Four of these a year carry the ball bearings in the two printed nylon wheels of a riderless bicycle, one at each hub end. Measured from the wheel's mid-plane, the hub ends at 41 mm with a 40 mm outside diameter and a 32.4 mm bore, 13 mm deep, whose size scatters by 0.3 mm; the bearing is 10 x 26 x 8 mm, and a 13 mm axle shoulder sets its inner face at 38 mm. The nearest dropout is at 50 mm, one cup also passes through a sprocket with a 40.3 mm bore lying from 44 to 47 mm, and each bearing may bring 500 N radially and 150 N along the axle.

A printed bore that scatters by 0.3 mm cannot hold a ball bearing, so the accurate seat goes into a turned aluminium ring. Its 32 mm spigot leaves 0.4 mm on diameter for epoxy, more than the scatter, and the wheel can be trued before the epoxy sets.

The bearing seat is 0.012 mm under 26 mm for a light press. Its floor lies at 37.7 mm, 0.3 mm clear of the bearing, so the axle's shoulder sets the position and the cups do not squeeze the pair. Behind the floor a 21 mm bore clears the axle.

A 40 mm flange, 6 mm thick, sits on the hub's end. A wheel pushed sideways presses the flange on that side against the hub, so the glue there is not pulled. It ends at 47 mm, 3 mm short of the dropout, and on the driven side it centres the sprocket. The 12 mm spigot spreads 500 N over 32 × 12 mm: 1.3 MPa on average, and more at the hub's mouth, because the bearing's middle lies 1 mm outside it.

The part in build123d (millimetres):

```python
"""Hub cup. z = 0 is the hub's end, 41 mm from the wheel's mid-plane; z points outward, toward the dropout."""

from build123d import *

PRESS = 0.012
FLOAT = 0.3
BEARINGS = {"626": (6, 19, 6), "608": (8, 22, 7), "6000": (10, 26, 8), "6806": (30, 42, 7)}
HUB_D, HUB_HALF, CUP_D, CUP_DEPTH, CUP_FLANGE = 40, 41, 32, 12, 6
BEARING_AT = 38
CUP_BORE = 21


def half_section(points, rounds=()):
    """The half section of a turned piece through (radius, height); a third number chamfers that corner, and rounds lists (radius, height, corner radius)."""
    with BuildSketch(Plane.XZ) as face:
        Polygon(*[p[:2] for p in points], align=None)
        for p in points:
            if len(p) > 2:
                chamfer(face.vertices().sort_by_distance((*p[:2], 0))[0], p[2])
        for r, z, radius in rounds:
            fillet(face.vertices().sort_by_distance((r, z, 0))[0], radius)
    return face.sketch


seat, floor = (BEARINGS["6000"][1] - PRESS) / 2, BEARING_AT - HUB_HALF - FLOAT
with BuildPart() as part:
    revolve(half_section([(CUP_BORE / 2, -CUP_DEPTH), (CUP_D / 2, -CUP_DEPTH, 1), (CUP_D / 2, 0), (HUB_D / 2, 0), (HUB_D / 2, CUP_FLANGE, 0.5),
                          (seat, CUP_FLANGE, 0.5), (seat, floor), (CUP_BORE / 2, floor)]), Axis.Z)

result = part.part
```
